At the centre of a turning ring, four spokes meet at a hub to which a bar magazine is bolted. This disc closes the hub on the side away from the magazine and ties the spokes together.
- Datum: the ring's axis.
- Four spokes, 40 mm wide and 90° apart, run outward from a block 70 mm square. Their faces are flush with the block's and carry the disc.
- The block has a 25 mm bore on the axis, which must stay open.
- Four M20 bolts for the magazine's flange lie on a 280 mm circle, midway between the spokes, and must be able to pass through the disc. They also pass through a second disc on the magazine's side of the spokes; the gap between the two discs is 60 mm.
- Worst load between bolts and spokes: 7,488 N m about the axis, which is the drive's peak and 1.5 times its rated torque, together with 22.1 kN of cage weight whose direction turns relative to the disc. Cage drag adds 8.8 kN along the axis, toward this disc.
- 60 a year.

Without a disc, the spokes would hang mainly on their short welds to the block. A flat plate across all four gives each one a long seam, and carries its bending over to its neighbours.

S235 plate 10 mm thick is enough for the torque and the weight. Torque puts 7,488 / (4 × 0.14) = 13.4 kN on each bolt, and the weight adds 5.5 kN. Even if this disc alone took it, the bearing pressure would be 18,900 / (20 × 10) = 94.5 MPa.

Alone, it is not enough for tightening the bolts. With nothing between the two discs, each bolt would pull on the plate 79 mm from the nearest spokes. There the plate folds at about 36 kN, while a fully tightened M20 bolt of class 8.8 pulls with some 130 kN. Each bolt therefore runs through a spacer tube of S235 between the discs, 40 mm outside, 22 mm inside and 60 mm long. Its section of 876 mm² carries the 130 kN at 148 MPa, and S235 yields at 235 MPa.

The diameter is 335 mm. It laps 132 mm of every spoke, which is the length available for welding, and leaves 16.5 mm of plate outside the bolt holes. These are 22 mm, so the M20 bolts still enter if welding has moved the disc slightly. At 45° to the spokes, the holes stay well clear of the bars, and the tubes leave 59 mm beside each bar for welding its seam.

The outline, the 25 mm bore and the four holes are all laser-cut in one go, and the plate needs no machining. The tubes are turned to 60 mm, at most 0.2 mm under and never over, so that none holds the second disc off the spokes. Each is centred over its hole with a plug and welded all round to the face that meets the spokes.

The part in FreeCAD (millimetres):

```python
"""Drilled hub disc."""

import math

import FreeCAD as App
import Part
from FreeCAD import Vector

HUB_D, HUB_T, HUB_BORE, HUB_HOLE_D, HUB_HOLE_R = 335, 10, 25, 22, 140
TUBE_D, TUBE_L = 40, 60  # spacer tubes, which fill the gap between the two discs
HUB_SLOT_W, HUB_SLOT_R, HUB_SLOT_ANGLE = 14, 130, 25
holes = True
slots = False


def polar(radius, angle):
    a = math.radians(angle)
    return Vector(radius * math.cos(a), radius * math.sin(a), 0)


disc = Part.makeCylinder(HUB_D / 2, HUB_T)

if holes:
    disc = disc.cut(Part.makeCylinder(HUB_BORE / 2, HUB_T))
    for i in range(4):
        # each bolt runs through a tube welded to z = 0, the face that meets the spokes
        tube_end = polar(HUB_HOLE_R, 45 + 90 * i) - Vector(0, 0, TUBE_L)
        disc = disc.fuse(Part.makeCylinder(TUBE_D / 2, TUBE_L, tube_end))
        disc = disc.cut(Part.makeCylinder(HUB_HOLE_D / 2, TUBE_L + HUB_T, tube_end))

if slots:
    a = HUB_SLOT_ANGLE
    r_in, r_out = HUB_SLOT_R - HUB_SLOT_W / 2, HUB_SLOT_R + HUB_SLOT_W / 2
    end_1 = polar(HUB_SLOT_R, a) + polar(HUB_SLOT_W / 2, a + 90)
    end_2 = polar(HUB_SLOT_R, -a) + polar(HUB_SLOT_W / 2, -a - 90)
    path = Part.Wire([
        Part.Arc(polar(r_out, -a), polar(r_out, 0), polar(r_out, a)).toShape(),
        Part.Arc(polar(r_out, a), end_1, polar(r_in, a)).toShape(),
        Part.Arc(polar(r_in, a), polar(r_in, 0), polar(r_in, -a)).toShape(),
        Part.Arc(polar(r_in, -a), end_2, polar(r_out, -a)).toShape(),
    ])
    slot = Part.Face(path).extrude(Vector(0, 0, HUB_T))
    for i in range(4):
        disc = disc.cut(slot.rotated(Vector(0, 0, 0), Vector(0, 0, 1), 90 * i))

result = disc
Part.show(result)
```
